Two M12 screws, 30 mm apart and tightened to 107 N m, clamp a soft jaw to a chuck's sliding jaw through this piece, which also locates the soft jaw sideways. It lies in a T-slot with a straight length of 67.5 mm, open at the outer end: the neck is 16 mm wide, and below the shoulders the slot is 24 mm wide and 10 mm high, with R1 in the upper corners and 3 mm chamfers in the lower ones. Measured up from the shoulders, the soft jaw's own 16 mm slot runs from 13.15 to 18.15 mm, and the screws end 8.9 mm below them. The soft jaw must shift over eleven steps of 1.5 mm. The chuck runs in coolant, and 1,200 pieces are needed a year.

Eleven steps take 16.5 mm of the 67.5 mm slot, so a length of 50 mm is about the most that still shifts the whole way. It leaves 4 mm of steel beyond each screw.

The head is 22 mm wide and stops short of the R1 corners of the slot's roof, so it bears on flat faces 3 mm wide a side. It is 9 mm high, which leaves 1 mm below, and its lower edges are chamfered by 3 mm to match the slot.

The neck is ground to 15.94 mm for a close fit in both slots. It stands 17 mm above the shoulders: 3.85 mm into the soft jaw, and 1.15 mm short of its slot's floor, so the clamping force goes into the serrations. The full height of 26 mm is threaded.

It is milled from 42CrMo4 bar, tempered for the screws' pull, and blackened.

CAD program (OpenSCAD, mm):

```openscad
// T-nut. The origin is level with the shoulders.

$fn = 96;

play = 0.06;  // ground running fits, taken off the inner piece
slot_w = 16;
slot_head_w = 24;
roof_r = 1;  // in the corners of the T-slot's roof, which the T-nut pulls on
jaw_screw_m = 12;
jaw_screw_spacing = 30;
tnut_l = 50;
tnut_w = slot_head_w - 2 * roof_r;
tnut_h = 26;
tnut_head_h = 9;
tnut_chamfer = 3;
eps = 0.01;

module profile() {
    neck_w = slot_w - play;
    polygon([
        [-tnut_w / 2 + tnut_chamfer, -tnut_head_h],
        [tnut_w / 2 - tnut_chamfer, -tnut_head_h],
        [tnut_w / 2, -tnut_head_h + tnut_chamfer],
        [tnut_w / 2, 0],
        [neck_w / 2, 0],
        [neck_w / 2, tnut_h - tnut_head_h],
        [-neck_w / 2, tnut_h - tnut_head_h],
        [-neck_w / 2, 0],
        [-tnut_w / 2, 0],
        [-tnut_w / 2, -tnut_head_h + tnut_chamfer]
    ]);
}

difference() {
    rotate([90, 0, 90])
        linear_extrude(tnut_l, center = true)
            profile();
    for (x = [-1, 1] * jaw_screw_spacing / 2)
        translate([x, 0, -tnut_head_h - eps])
            cylinder(d = jaw_screw_m, h = tnut_h + 2 * eps);
}
```
